This pin joins the lift cylinder to the tail of a balanced arm. The cylinder's rod end has a lined eye, 30 mm in bore and 22 mm wide, which swings on the pin's middle. On each side a boss with a 30 mm bore supports the pin from 11.5 to 65 mm off centre. A washer 6 mm thick and an M16 x 30 bolt close each end. The cylinder pulls with up to 38 kN, and the pull rises and falls with every load. One pin per machine makes 150 a year.

The pin is 130 mm long, flush with the bosses' outer faces, so the end washers lap over both and it can't creep out. Its diameter is 29.96 mm, a sliding fit in the 30 mm bores.

Shear is small: 38 kN over two sections is 27 MPa. Bending depends on where the bosses really bear. If they bear evenly along their whole length, the moment at the middle is about 0.62 kN m, or 236 MPa. That is the pessimistic case, but the load cycles, so I choose quenched and tempered 42CrMo4.

Each end is tapped M16, 27 mm deep, for the 24 mm of bolt that enters. The holes stop well short of the middle, where the bending is greatest. The pin is turned from 32 mm bright bar, faced, chamfered and tapped, and then ground to 29.96 mm along its whole length, because the bosses need the same fit as the eye.

CAD program (CadQuery, mm):

```python
"""Tail pin."""

from math import radians, tan
import cadquery as cq

PITCH = {16: 2}
CORE = {16: 14}
PIN_PLAY = 0.04
UPPER_LINK_W = 100
TIE_PIN = 30
TAIL_T = 15
PIN_TAP = 27


def drilling(d, depth, core, core_depth):
    """The room of a blind hole below z = 0, ending in the drill's point."""
    return (
        cq.Workplane("XZ")
        .polyline([
            (0, 0),
            (d / 2, 0),
            (d / 2, -depth),
            (core / 2, -depth),
            (core / 2, -core_depth),
            (0, -core_depth - core / 2 / tan(radians(59))),
        ])
        .close()
        .revolve(360, (0, 0), (0, 1))
    )


TAIL_Y = UPPER_LINK_W / 2 + TAIL_T


def tapped_pin(d, half):
    pin = (
        cq.Workplane("XY")
        .circle((d - PIN_PLAY) / 2)
        .extrude(half, both=True)
        .faces("<Z or >Z")
        .edges()
        .chamfer(1)
    )
    # blind tapped holes, drilled two pitches deeper than their thread
    hole = drilling(16, PIN_TAP, CORE[16], PIN_TAP + round(2 * PITCH[16] + 0.4))
    hole = hole.translate((0, 0, half))
    return pin.cut(hole).cut(hole.mirror("XY"))


result = tapped_pin(TIE_PIN, TAIL_Y)
```
